Design the gland at the top of the lower cylinder: it guides and seals the 80 mm rod, and stops the piston. Take the face that the piston strikes as zero, heights upward.

The barrel has an oil groove from 2 to 12, a plain 125 mm bore from 16 to 28, a 135.5 mm thread relief from 32 to 36, and an M135 x 2 thread from 36 to its top at 60. Oil from the groove must be able to push the piston down again from its stop.

The rod travels 200 mm at up to 110 mm/s. Rod-side oil reaches 60 bar. With 240 bar under it, the piston can press on the gland with 294 kN. Powder may fall on the rod from above. The gland must come out for new seals without a press. 60 a year.

It screws into the barrel, so seals can be changed with a face spanner; four 8 mm holes in the top take its pins. Of its 28 mm thread, 22.5 mm engage, between the barrel's relief and the bevel at the top. Taking half of each pitch as solid, they carry the piston's 294 kN at about 62 MPa in shear, which the iron bears easily.

I turn it from continuously cast ductile iron tube, which saves boring out a solid bar. Spigot, bore and all seal grooves are cut in one chucking, so they run true to each other.

Inside, from the oil outward, come a 20 mm guide band, the rod seal and a wiper against powder. The iron's own bore is 80.5 mm, so the iron stays off the rod. Outside, an O-ring with a back-up ring on its dry side sits in the plain part of the barrel's bore.

The lower 14 mm is a nose of only 105 mm. The piston stops against it, and oil from the groove still reaches the ring around it, from 105 to 125 mm, to start the ram down.

The part in OpenSCAD (millimetres):

```openscad
// Lower gland.

$fn = 180;
eps = 0.01;

LEAD_IN = 1.5;
BACKUP_T = 1.5;
METAL_GAP = 0.5;  // on the diameter, between the parts that the wear bands keep apart
LOWER_BORE = 125;
LOWER_ROD_D = 80;
LOWER_BARREL_TOP = 550;
LOWER_GLAND_Z = 490;
LOWER_GLAND_THREAD = 135;
LOWER_GLAND_THREAD_L = 28;
LOWER_GLAND_NOSE = [105, 14];  // diameter, height
LOWER_GLAND_H = LOWER_BARREL_TOP - LOWER_GLAND_Z;
LOWER_GLAND_HOLES = [8, 113, 4, 10];  // diameter, pitch circle, count, depth
LOWER_GLAND_GROOVES = [  // z, width, depth
    [50, 6, 4],    // wiper
    [32, 12, 6],   // seal
    [6, 20, 2.5],  // band
];
LOWER_GLAND_RING = [120, 3];  // groove diameter, cord
LOWER_GLAND_RING_Z = 21;

// Revolves (diameter, height) points about z.
module turned(profile) {
    rotate_extrude()
        polygon([for (p = profile) [p[0] / 2, p[1]]]);
}

module ring(inner, outer, z, height) {
    turned([[inner, z], [outer, z], [outer, z + height], [inner, z + height]]);
}

// Blind holes, down from z = 0, that end in the drill's point.
module drill(d, pitch_d, count, depth) {
    for (k = [0 : count - 1])
        rotate([0, 0, k * 360 / count])
            translate([pitch_d / 2, 0, 0])
                turned([[0, eps], [0, -depth - 0.3 * d], [d, -depth], [d, eps]]);
}

// Seal grooves that reach outward from the sealed diameter d.
module grooves(table, d) {
    for (g = table)
        ring(d, d + 2 * g[2], g[0], g[1]);
}

// Groove for the O-ring at z and the back-up ring above it.
module o_ring_groove(o_ring, z) {
    d = o_ring[0];
    cord = o_ring[1];
    ring(d, d + 2 * cord, z - 0.65 * cord, 1.3 * cord + BACKUP_T);
}

inside = LOWER_ROD_D + METAL_GAP;
outside = LOWER_BORE - 0.1;
nose = LOWER_GLAND_NOSE[0];
nose_h = LOWER_GLAND_NOSE[1];
thread = LOWER_GLAND_THREAD;
thread_z = LOWER_GLAND_H - LOWER_GLAND_THREAD_L;
edge = 1;  // chamfer of the bore and the nose

difference() {
    turned([
        [inside + 2 * edge, 0],
        [nose - 2 * edge, 0],
        [nose, edge],
        [nose, nose_h],
        [outside - 1.5, nose_h],
        [outside, nose_h + 2],
        [outside, thread_z],
        [thread - 2 * LEAD_IN, thread_z],
        [thread, thread_z + LEAD_IN],
        [thread, LOWER_GLAND_H - LEAD_IN],
        [thread - 2 * LEAD_IN, LOWER_GLAND_H],
        [inside + 2 * edge, LOWER_GLAND_H],
        [inside, LOWER_GLAND_H - edge],
        [inside, edge],
    ]);
    grooves(LOWER_GLAND_GROOVES, LOWER_ROD_D);
    o_ring_groove(LOWER_GLAND_RING, LOWER_GLAND_RING_Z);
    translate([0, 0, LOWER_GLAND_H])
        drill(LOWER_GLAND_HOLES[0], LOWER_GLAND_HOLES[1], LOWER_GLAND_HOLES[2], LOWER_GLAND_HOLES[3]);
}
```
